- Stands over the electronics of a 25 g quadcopter and holds its camera and video antenna.
- Datum: craft centre, at the height of four post tops. The posts stand 18.0 mm to the front, left, right and rear and take 1.4 mm screws.
- Camera, 1.3 g: lens head 9 to 10 mm across and 7.8 mm long. Its face is 14.6 mm forward and 16.5 mm up, looking 30 degrees upward. The pilot must be able to reset this between 25 and 50 degrees.
- Behind the lens: a board 11.6 x 13 mm, reaching 14 mm back from the lens face.
- Antenna: 4.9 mm soft sleeve, leaving rearward at 30 degrees above level from 3.1 mm behind centre, 12.6 mm up.
- Rubber bushings on the side and rear posts stand 0.4 mm proud and must be pressed down.
- Electronics reach 3.1 mm above the post tops.
- Must survive 2 m falls. 60,000 a year.

Resetting the tilt needs either a hinge or a part that bends. I let the part bend: clear polypropylene, injection moulded, stands repeated flexing and adds no pieces.

The skin is 1 mm thick. The tail runs out into a 0.7 mm strap with four screw holes; the hole put on the rear post sets 25, 30, 40 or 50 degrees. Estimated strain is 1.2 % at 40 degrees and 2.4 % at 50, where it will take some set if left.

It is moulded arched, because bending a flat 1 mm skin to the arch's 5.4 mm radius would strain it by 9 %. That costs slides in the mould. The foot holes lie in the line of draw.

The collar has a 10 mm bore and a 3.8 mm slit. Closing on a 9 mm lens takes up 3.1 mm of it at the bore, so that end of the range must be tested. The clamp screw has about 2.7 mm of thread, nearly two diameters, in one lug. A 4.6 mm hole squeezes the antenna's sleeve.

The model, in CadQuery:

```python
"""Canopy. x is right, y forward, z up from 15.2 mm below the post tops, so the brief's datum is at z = 15.2."""

import cadquery as cq
from math import cos, radians, sin, sqrt, tan

POST_XY = 25.5 / sqrt(2)  # 25.5 mm whoop board pattern, turned 45 degrees
BOLT_HOLE = 1.6  # ISO 273 medium, for every 1.4 screw
POST_TOP = 15.2
POST_PILOT = 1.1
TILT = 30
LENS_Y, LENS_Z = 14.6, 31.7
SIGHT = cq.Plane((0, LENS_Y, LENS_Z), (-1, 0, 0), (0, cos(radians(TILT)), sin(radians(TILT))))
SIDE = cq.Plane(SIGHT.origin, SIGHT.zDir, (1, 0, 0))  # x along the line of sight, y up across it
LENS_D = 10
SKIN, STRAP_T, RIB, LEG_RIB = 1, 0.7, 0.4, 0.2  # the tongue and the tail's foot are the thinner straps
CROWN = tan(radians(0.6))  # the skin's inner face falls away from the middle, as draft for the side slides
PLATE_AT, PLATE_TOP, PLATE_BOTTOM = 6.9, 4.5, -3.5
FOOT_Z, FOOT_R = POST_TOP + SKIN / 2, 2.1
COLLAR_WALL, COLLAR_END, COLLAR_LAND, HOOD_AHEAD, COLLAR_DRAFT = 0.9, 7.1, 5, 1.4, 0.6
SLIT, CLAMP_AT, CLAMP_DROP, CLAMP_LUG_R = 3.8, 4.3, 6.8, 1.4  # the slit closes on lenses of 9 to 10
CLAMP_HEAD_SIDE, CLAMP_THREAD_SIDE = 3, 4.7  # the right lug holds two diameters of thread
EYE = [(4.5, -1.2), (7, -2.8), (5.7, -6.6), (5.6, -9)]
YOKE_SLOPE, YOKE = -20, [(8, -7.5), (7, -9.7), (FOOT_R, -11.6)]
TONGUE_SLOPE, TONGUE_BEND_R = 58, 4.6
ARCH_MOVES, KINK_R, RAMP, RAMP_BEND_R = [(5.4, 100), (12, 37), 7.6], 2, 33, 15
TAIL_END, TAIL_TAPER = -23, 12
TAIL_HOLES = {25: -2.6, 30: 0, 40: 3.9, 50: 8.1}
TAIL_ROWS = [(7.2, 7), (4.8, 6.3), (0, 5.2), (-4, 4.4), (-9, 3.5), (-16, 2.9), (-20.3, 2.7)]
TROUGH_ROWS = [(5, 6.3), (7, 5.4), (10.5, 4.3), (15, 3.7), (22, 3.1), (30, 2.6)]
TAIL_WINDOW, WINDOW_RIM = [(4.8, 2.3), (-2.6, 1.4)], 0.8
LEG_ROWS = [(30, 3.6, 9.3), (15, 3.6, 10.3), (0, 3.6, 11.4), (-15, 3.9, 12.5), (-30, 5.2, 13.5), (-45, 8, 14.6), (-60, 10.1, 15.6), (-75, 11.4, 16.7), (-90, 12.4, 17.7)]
LEG_BEVEL, FOOT_BEVEL, LEG_RIM, LEG_SLOT = 0.45, 0.6, 0.7, 1.1
LEG_SLOTS = [(15.6, 3.8, FOOT_Z, 3.6, 50), (12, 8.8, 17.2, 4, 48)]  # x, y, z, length, angle
ANTENNA_Y, ANTENNA_Z, ANTENNA_RISE = -3.1, 27.8, 30
ANTENNA = cq.Plane((0, ANTENNA_Y, ANTENNA_Z), (1, 0, 0), (0, -cos(radians(ANTENNA_RISE)), sin(radians(ANTENNA_RISE))))
ANTENNA_D = 4.9
ANTENNA_HOLE, ANTENNA_BOSS_AT = ANTENNA_D - 0.3, 2.3  # squeezes the sleeve
ANTENNA_BODY = 12.7


def polar(r, angle):
    return r * cos(radians(angle)), r * sin(radians(angle))


def both_sides(half):
    """A closed outline from its half on the positive side of the first coordinate."""
    return [*half, *((-u, v) for u, v in reversed(half) if u)]


def raised(plane, height):
    """The same plane, moved along its normal."""
    return cq.Plane(plane.toWorldCoords((0, 0, height)), plane.xDir, plane.zDir)


def rounded(plane, corners, radius, chosen=None):
    """A polygon on a plane with the chosen corners rounded, or all of them."""
    wire = cq.Wire.makePolygon([plane.toWorldCoords(p) for p in corners], close=True)
    places = [plane.toWorldCoords(p) for p in chosen or corners]
    vertices = [v for v in wire.Vertices() if any((v.Center() - p).Length < 0.01 for p in places)]
    return cq.Workplane(plane).add(wire.fillet(radius, vertices)).toPending()


def smooth_sides(plane, rows):
    """Two splines through rows of (position, half width), joined at their start; it goes on from the end of the right one."""
    right = [(half, at) for at, half in rows]
    left = [(-half, at) for at, half in rows]
    return cq.Workplane(plane).spline(left).moveTo(*left[0]).lineTo(*right[0]).spline(right)


def beyond(y, z, normal):
    """The room on one side of a plane through (y, z)."""
    return cq.Workplane(cq.Plane((0, y, z), (1, 0, 0), normal)).rect(100, 100).extrude(100)


def course(start, heading, moves):
    """Stations (y, z, heading) of a centre line. A move is a length, or (radius, degrees turned)."""
    stations = [(*start, heading)]
    for move in moves:
        y, z, a = stations[-1]
        if isinstance(move, tuple):
            radius, turn = move
            for part in (0.5, 1):
                dy, dz = polar(2 * radius * sin(radians(abs(turn) * part / 2)), a + turn * part / 2)
                stations.append((y + dy, z + dz, a + turn * part))
        else:
            stations += [(y + polar(move * part, a)[0], z + polar(move * part, a)[1], a) for part in (0.5, 1)]
    return stations


def beside(stations, offset, x=0):
    """Edges that run at an offset to the right of a course, in section at x."""
    points = []
    for y, z, a in stations:
        dy, dz = polar(offset, a - 90)
        points.append(cq.Vector(x, y + dy, z + dz))
    return [cq.Edge.makeLine(points[k], points[k + 2]) if stations[k][2] == stations[k + 2][2] else cq.Edge.makeThreePointArc(*points[k:k + 3])
            for k in range(0, len(points) - 1, 2)]


def band(stations, inner, outer, half_width, crown=0):
    """A bent strip across x between two offsets from a course; its inner face may be crowned."""
    def section(x):
        a, b = beside(stations, inner + crown * abs(x), x), beside(stations, outer, x)
        return cq.Wire.assembleEdges([*a, cq.Edge.makeLine(a[-1].endPoint(), b[-1].endPoint()),
                                      *b, cq.Edge.makeLine(b[0].startPoint(), a[0].startPoint())])

    if crown:
        strip = cq.Solid.makeLoft([section(x) for x in (-half_width, 0, half_width)], True)
    else:
        strip = cq.Solid.extrudeLinear(section(-half_width), [], cq.Vector(2 * half_width, 0, 0))
    return cq.Workplane(obj=strip)


def on_plate(height):
    """(y, z) in the middle of the skin behind the collar."""
    point = SIGHT.toWorldCoords((0, height, -PLATE_AT))
    return point.y, point.z


CURL_R = (on_plate(PLATE_BOTTOM)[1] - FOOT_Z) / (1 + sin(radians(TILT)))
CURL_Y, CURL_Z = on_plate(PLATE_BOTTOM)[0] - CURL_R * cos(radians(TILT)), FOOT_Z + CURL_R
LEG_COURSE = course((-FOOT_R - 1, FOOT_Z), 0, [CURL_Y + FOOT_R + 1, (CURL_R, 90 + TILT)])
PLATE_COURSE = course(on_plate(PLATE_BOTTOM), 90 + TILT, [PLATE_TOP - PLATE_BOTTOM])


def down_to_foot(start, heading, moves, slope, radius, turn, end_y):
    """A course that goes on down a slope and bends level at the height of the feet."""
    drop = course(start, heading, moves)[-1][1] - FOOT_Z - radius * (1 - cos(radians(slope)))
    moves = [*moves, drop / sin(radians(slope)), (radius, turn * slope)]
    return course(start, heading, [*moves, abs(end_y - course(start, heading, moves)[-1][0])])


def on_curl(slope):
    """A plane on the middle of the legs' skin, its normal outward at that slope."""
    y, z = polar(1, slope)
    return cq.Plane((0, CURL_Y + CURL_R * y, CURL_Z + CURL_R * z), (1, 0, 0), (0, y, z))


ARCH_COURSE = course(on_plate(PLATE_TOP), 90 + TILT, ARCH_MOVES)
TAIL_COURSE = down_to_foot(on_plate(PLATE_TOP), 90 + TILT, [*ARCH_MOVES, (KINK_R, 180 + RAMP - ARCH_COURSE[-1][2])], RAMP, RAMP_BEND_R, -1, TAIL_END - 1)
TONGUE_COURSE = down_to_foot(on_curl(YOKE_SLOPE).origin.toTuple()[1:], -TONGUE_SLOPE, [], TONGUE_SLOPE, TONGUE_BEND_R, 1, POST_XY + FOOT_R + 1)
FEET = [(0, POST_XY), (POST_XY, 0), (0, -POST_XY), (-POST_XY, 0)]
SIDE_FOOT_T = SKIN + LEG_RIB
CLAMP = cq.Plane(SIGHT.toWorldCoords((0, -CLAMP_DROP, -CLAMP_AT)), (0, 1, 0), (-1, 0, 0))


def tail_plan():
    y, half = TAIL_ROWS[-1]
    return smooth_sides(cq.Plane.XY(), TAIL_ROWS).threePointArc((0, TAIL_END), (-half, y)).wire()


def make_tail():
    """A stiff arch with raised edges, a rimmed window and a boss for the antenna; from its kink on it is a thin strap."""
    (y0, w0), (y1, w1) = TAIL_WINDOW
    kink_y, kink_z, heading = ARCH_COURSE[-1]
    depth, half = TROUGH_ROWS[-1]
    trough = (
        smooth_sides(cq.Plane(SIGHT.origin, (-1, 0, 0), SIGHT.yDir), TROUGH_ROWS)
        .lineTo(-half, depth)
        .wire()
        .extrude(LENS_Z, both=True)
    )
    rim = rounded(
        cq.Plane.XY(),
        both_sides([(w1 + WINDOW_RIM, y1 - WINDOW_RIM), (w0 + WINDOW_RIM, y0 + WINDOW_RIM)]),
        0.6 + WINDOW_RIM,
    ).extrude(2 * LENS_Z)
    boss = cq.Workplane(obj=cq.Solid.makeCone(
        ANTENNA_D / 2 + 2.4, ANTENNA_D / 2 + 0.6, 3, ANTENNA.toWorldCoords((0, 0, ANTENNA_BOSS_AT - 1.5)), ANTENNA.zDir
    ))
    tail = (
        band(ARCH_COURSE, STRAP_T - SKIN / 2 - 0.1, SKIN / 2 + RIB, LENS_D)
        .cut(trough.cut(rim))
        .union(band(ARCH_COURSE, 0, SKIN / 2, LENS_D))
        .union(boss.intersect(band(ARCH_COURSE, 0.05, SKIN / 2 + RIB + 0.15, LENS_D)))
        .intersect(beyond(kink_y, kink_z, (0, *polar(1, heading + 90 + TAIL_TAPER))))
        .union(band(TAIL_COURSE, -SKIN / 2, STRAP_T - SKIN / 2, LENS_D, CROWN))
        .intersect(tail_plan().extrude(2 * LENS_Z))
        .intersect(beyond(TAIL_END + 0.05, POST_TOP + STRAP_T, SIGHT.zDir))  # a flat for the gate
    )
    # The window's ends open square to each other, along the lens and across it
    middle = cq.Plane((0, (y0 + y1) / 2, TAIL_COURSE[1][1] - 1), (1, 0, 0), (0, *polar(1, TILT + 45)))
    openings = [
        rounded(raised(middle, up), both_sides([(w1 + up / 10, -3.5 - up), (w0 + up / 10, 2.5 + up)]), 0.9).val()
        for up in (-2, 3)
    ]
    return (
        tail.cut(cq.Workplane(obj=cq.Solid.makeLoft(openings, True)))
        .cut(cq.Workplane(ANTENNA).circle(ANTENNA_HOLE / 2).extrude(ANTENNA_BODY))
    )


def leg_outline(inset):
    """What the right leg covers, so far inside its edges."""
    def section(at, inner, outer):
        inner, outer = inner + inset, outer - inset
        corners = [(inner - LEG_BEVEL, -1), (outer + LEG_BEVEL, -1), (outer - LEG_BEVEL, 1), (inner + LEG_BEVEL, 1)]
        return cq.Wire.makePolygon([at.toWorldCoords((x, 0, out)) for x, out in corners], close=True)

    curl = [section(on_curl(slope), inner, outer) for slope, inner, outer in LEG_ROWS]
    ankle = section(cq.Plane((0, 0, FOOT_Z), (1, 0, 0), (0, 0, -1)), POST_XY - FOOT_R + 0.1, POST_XY + FOOT_R - 0.1)
    return cq.Workplane(obj=cq.Solid.makeLoft(curl)).union(cq.Workplane(obj=cq.Solid.makeLoft([curl[-1], ankle])))


def make_leg():
    """The right leg: it curls down and back from the plate to its foot, with raised edges and two slots."""
    wide = POST_XY + 2 * FOOT_R
    foot = cq.Solid.makeCone(FOOT_R - FOOT_BEVEL, FOOT_R + FOOT_BEVEL, 2, cq.Vector(POST_XY, 0, FOOT_Z - 1))
    leg = (
        band(course(LEG_COURSE[0][:2], 0, [CURL_Y + FOOT_R + 1, (CURL_R, 42)]), -SKIN / 2 - LEG_RIB, 0, wide)
        .cut(leg_outline(LEG_RIM + 0.3))
        .union(cq.Workplane("XY", origin=(POST_XY, 0, FOOT_Z)).circle(FOOT_R + 0.1).extrude(SIDE_FOOT_T - SKIN / 2))
        .union(band(LEG_COURSE, -SKIN / 2, SKIN / 2, wide, CROWN))
        .intersect(leg_outline(0).union(cq.Workplane(obj=foot)))
    )
    for x, y, z, length, angle in LEG_SLOTS:
        plane = cq.Plane((x, y, z), (1, 0, 0), SIGHT.yDir * -1)
        leg = leg.cut(cq.Workplane(plane).slot2D(length, LEG_SLOT, angle).extrude(1.5, both=True))
    return leg


def make_tongue():
    """A curved strap from the yoke between the legs to the front post, with a flute along it."""
    top = SKIN / 2 - STRAP_T
    outline = rounded(SIGHT, both_sides([(FOOT_R, -20), *reversed(YOKE)]), 1.5, both_sides(YOKE[-1:]))
    plan = (
        cq.Workplane("XY")
        .moveTo(0, POST_XY / 2)
        .rect(2 * LENS_D, POST_XY)
        .extrude(LENS_Z)
        .moveTo(*FEET[0])
        .circle(FOOT_R)
        .extrude(LENS_Z)
    )
    flute = rounded(SIGHT, both_sides([(FOOT_R - LEG_RIM, -12 - 3.4 / 2), (FOOT_R - LEG_RIM, -12 + 3.4 / 2)]), 0.9)
    return (
        band(TONGUE_COURSE, top, SKIN / 2, LENS_D)
        .intersect(outline.extrude(LENS_Z, both=True))
        .intersect(plan)
        .cut(flute.extrude(-LENS_Z).intersect(band(TONGUE_COURSE, -SKIN, top + 0.1, LENS_D)))
    )


def inside_of_arch(x):
    """The room that the legs, the plate and the arch enclose, in section at x."""
    offset = CROWN * abs(x) - SKIN / 2 + 0.015
    edges = [*beside(LEG_COURSE, offset, x), *beside(PLATE_COURSE, offset, x), *beside(ARCH_COURSE, offset, x)]
    return cq.Wire.assembleEdges([*edges, cq.Edge.makeLine(edges[-1].endPoint(), edges[0].startPoint())])


def make_collar():
    """A hood above the lens, scalloped sides, and two lugs below."""
    back = COLLAR_END + 4
    rim = [(HOOD_AHEAD + 0.3, 6.2), (HOOD_AHEAD - 0.3, 4.8), (-1.5, 3.3), (-2.6, 0.6), (-2.1, -2.6), (-1, -4.6), (-1.5, -6.2)]
    # The lugs run back to the inside of the curl
    lugs = (
        cq.Workplane(raised(cq.Plane(CLAMP.origin, SIGHT.zDir, (1, 0, 0)), -CLAMP_HEAD_SIDE))
        .moveTo(CLAMP_LUG_R, 0)
        .lineTo(CLAMP_LUG_R, 3.4)
        .lineTo(CLAMP_AT - back, 3.4)
        .lineTo(CLAMP_AT - back, -CLAMP_LUG_R - 0.08)
        .lineTo(0, -CLAMP_LUG_R)
        .threePointArc(polar(CLAMP_LUG_R, -45), (CLAMP_LUG_R, 0))
        .close()
        .extrude(CLAMP_HEAD_SIDE + CLAMP_THREAD_SIDE)
    )
    return (
        cq.Workplane(raised(SIGHT, -back))
        .circle(LENS_D / 2 + COLLAR_WALL + 0.04)
        .extrude(back + HOOD_AHEAD + 1, taper=COLLAR_DRAFT)
        .cut(cq.Workplane(SIDE).spline(rim).lineTo(4, -6.2).lineTo(4, 6.2).close().extrude(LENS_D, both=True))
        .union(lugs)
        .cut(cq.Workplane(obj=cq.Solid.makeLoft([inside_of_arch(x) for x in (-LENS_D, 0, LENS_D)], True)))
    )


def on_tail(ahead):
    """A plane in the middle of the tail's strap, so far along it ahead of the rear post."""
    line = cq.Wire.assembleEdges(beside(TAIL_COURSE, (STRAP_T - SKIN) / 2))
    at = 1 - (-POST_XY - TAIL_COURSE[-1][0] + ahead) / line.Length()
    way = line.tangentAt(at)
    return cq.Plane(line.positionAt(at), (1, 0, 0), (0, way.z, -way.y))


CANOPY_HOLES = [(cq.Plane((*FEET[0], POST_TOP + STRAP_T / 2)), STRAP_T), *((cq.Plane((*FEET[k], POST_TOP + SIDE_FOOT_T / 2)), SIDE_FOOT_T) for k in (1, 3)),
                *((on_tail(ahead), STRAP_T) for ahead in TAIL_HOLES.values())]


def hole_pin(foot, thickness):
    """A screw hole is moulded in the line of draw, and is so long that the screw passes square to its foot."""
    askew = foot.zDir.getAngle(SIGHT.yDir)
    length = BOLT_HOLE * cos(askew) + thickness * sin(askew)
    return rounded(
        cq.Plane(foot.origin, (1, 0, 0), SIGHT.yDir),
        both_sides([(BOLT_HOLE / 2, -length / 2), (BOLT_HOLE / 2, length / 2)]),
        BOLT_HOLE / 2 - 0.1,
    ).extrude(2 * SKIN, both=True)


# Plate behind the collar
top, bottom = TAIL_ROWS[0][1] - 0.3, LEG_ROWS[0][2]
canopy = (
    cq.Workplane(raised(SIGHT, -PLATE_AT))
    .moveTo(top, PLATE_TOP)
    .radiusArc((bottom, PLATE_BOTTOM), -22)
    .lineTo(-bottom, PLATE_BOTTOM)
    .radiusArc((-top, PLATE_TOP), -22)
    .close()
    .extrude(SKIN, both=True)
    .intersect(band(PLATE_COURSE, -SKIN / 2, SKIN / 2, LENS_D, CROWN))
)
leg = make_leg()
canopy = canopy.union(make_tail().add(make_tongue()).add(leg).add(leg.mirror("YZ")))
eye = rounded(raised(SIGHT, -PLATE_AT + SKIN), both_sides(EYE), 1, both_sides(EYE[1:]))
canopy = canopy.cut(eye.extrude(-5)).union(make_collar())

# The bore grips on a straight land and opens toward the front
flare = LENS_D / 2 + (COLLAR_LAND + 2) * sin(radians(COLLAR_DRAFT))
bore = (
    cq.Workplane(SIDE)
    .polyline([(-COLLAR_END - 2, 0), (-COLLAR_END - 2, LENS_D / 2), (-COLLAR_LAND, LENS_D / 2), (2, flare), (2, 0)])
    .close()
    .revolve(360, (0, 0, 0), (1, 0, 0))
)
slit = (
    cq.Workplane(raised(SIGHT, -COLLAR_END - 4))
    .moveTo(0, -CLAMP_DROP + 0.6)
    .rect(SLIT, 4.6)
    .extrude(COLLAR_END + 4, taper=-COLLAR_DRAFT)
)
canopy = (
    canopy.cut(bore)
    .cut(slit)
    .cut(cq.Workplane(CLAMP).circle(POST_PILOT / 2).extrude(CLAMP_THREAD_SIDE, both=True))
    .cut(cq.Workplane(CLAMP).circle(BOLT_HOLE / 2).extrude(CLAMP_THREAD_SIDE))
)
for hole in CANOPY_HOLES:
    canopy = canopy.cut(hole_pin(*hole))

result = canopy
```
